Please design the support between a cleaning robot's chassis and its single front castor. Take the castor's swivel axis and the floor as datum.

The castor's top plate is 54 × 54 mm, at 100 mm above the floor, with four M5 holes on a 40 × 40 mm square. The chassis is a 6 mm steel plate, underside at 183 mm, and can be tapped where you like. Its front edge runs about 16 mm ahead of the axis; an opening with a rubber edge starts 54 mm behind it. Below the top plate the castor must swivel freely.

The castor carries about 380 N with full tanks. The worst case is a 10 mm door sill hit at 1 m/s by the 99 kg robot, which drives the wheel back and up. Floors are wet. We build 1,000 robots a year, one castor each.

The part bridges 83 mm of height and must resist being levered rearward. A hat section does this in one piece: 4 mm S235, laser-cut, folded and powder-coated. Its floor, 56 mm long, sits on the castor plate. The walls stand 75 mm apart inside, which leaves room for the screws and a key.

A sill pushes the wheel back, so the stool tries to peel off at the front and presses up at the rear. The chassis ends just ahead of the axis, so length can only be gained behind. The flanges therefore run from 16 mm ahead of the axis to 48 mm behind it, with M5 screws 44 mm apart, and the walls slope back to meet them.

The blow is estimated to cause about 220 MPa, against a yield of 235 MPa. That margin is thin and has to be tested with full tanks.

The model, in FreeCAD:

```python
"""Castor stool. Its flanges run on behind the castor and take the blow of a sill.

x runs to the rear and z up from the floor; the castor's swivel axis stands at x = -362, y = 0."""

import math

import FreeCAD as App
import Part
from FreeCAD import Vector

CHASSIS_LOW = 183
CASTOR_X = -362
CASTOR_H = 100
CASTOR_SCREWS = [(CASTOR_X + a, b) for a in (-20, 20) for b in (-20, 20)]
STOOL_T, STOOL_FRONT, STOOL_REAR = 4, -378, -314
STOOL_SCREWS = [(x, s * 58) for x in (STOOL_FRONT + 10, STOOL_REAR - 10) for s in (-1, 1)]
X, Y, Z = Vector(1, 0, 0), Vector(0, 1, 0), Vector(0, 0, 1)


def bores(points, way, d, depth):
    return [Part.makeCylinder(d / 2, depth, at, way) for at in points]


def on(points, z):
    return [Vector(x, y, z) for x, y in points]


def rounded(points, radii):
    """A flat face with a radius for each corner; 0 leaves the corner sharp."""
    corners = []
    for i, (p, r) in enumerate(zip(points, radii)):
        if r == 0:
            corners.append((p,))
            continue
        u = (points[i - 1] - p).normalize()
        v = (points[(i + 1) % len(points)] - p).normalize()
        half = u.getAngle(v) / 2
        setback = r / math.tan(half)
        middle = p + (u + v).normalize() * (r / math.sin(half) - r)
        corners.append((p + u * setback, middle, p + v * setback))
    edges = []
    for corner, following in zip(corners, corners[1:] + corners[:1]):
        if len(corner) == 3:
            edges.append(Part.Arc(*corner).toShape())
        edges.append(Part.LineSegment(corner[-1], following[0]).toShape())
    return Part.Face(Part.Wire(edges))


def bent(points, t, reach, radius=1):
    """Sheet of thickness t along a centre line in y and z, bent at a radius of so many t. It runs along x between the two values of reach."""
    line = [Vector(reach[0], y, z) for y, z in points]
    runs = [(b - a).normalize() for a, b in zip(line, line[1:])]
    mitres = [X.cross(a + b) * (t / 2 / (1 + a.dot(b))) for a, b in zip(runs[:1] + runs, runs + runs[-1:])]
    left, right = [0], [0]
    for a, b in zip(runs, runs[1:]):
        inner, outer = radius * t, (radius + 1) * t
        turns_left = a.cross(b).x > 0
        left.append(inner if turns_left else outer)
        right.append(outer if turns_left else inner)
    left.append(0)
    right.append(0)
    edge = [p - m for p, m in zip(line, mitres)] + [p + m for p, m in zip(line, mitres)][::-1]
    return rounded(edge, right + left[::-1]).extrude(X * (reach[1] - reach[0]))


def side_outline(points, radius):
    """A rounded outline in x and z that runs right across."""
    edge = [Vector(x, 300, z) for x, z in points]
    return rounded(edge, [radius] * len(edge)).extrude(Y * -600)


low, top = CASTOR_H + STOOL_T / 2, CHASSIS_LOW - STOOL_T / 2
stool = bent([(-68, top), (-39.5, top), (-39.5, low), (39.5, low), (39.5, top), (68, top)], STOOL_T, (CASTOR_X - 28, STOOL_REAR))
stool = stool.common(side_outline([(CASTOR_X - 28, 90), (CASTOR_X + 28, 90), (CASTOR_X + 28, 115), (STOOL_REAR, 170), (STOOL_REAR, 195),
                                   (STOOL_FRONT, 195), (STOOL_FRONT, 170), (CASTOR_X - 28, 115)], 2))
stool = stool.cut(bores(on(CASTOR_SCREWS, CASTOR_H), Z, 5.5, STOOL_T)
                  + bores(on(STOOL_SCREWS, CHASSIS_LOW), Z * -1, 5.5, STOOL_T))

result = stool.removeSplitter()
Part.show(result)
```
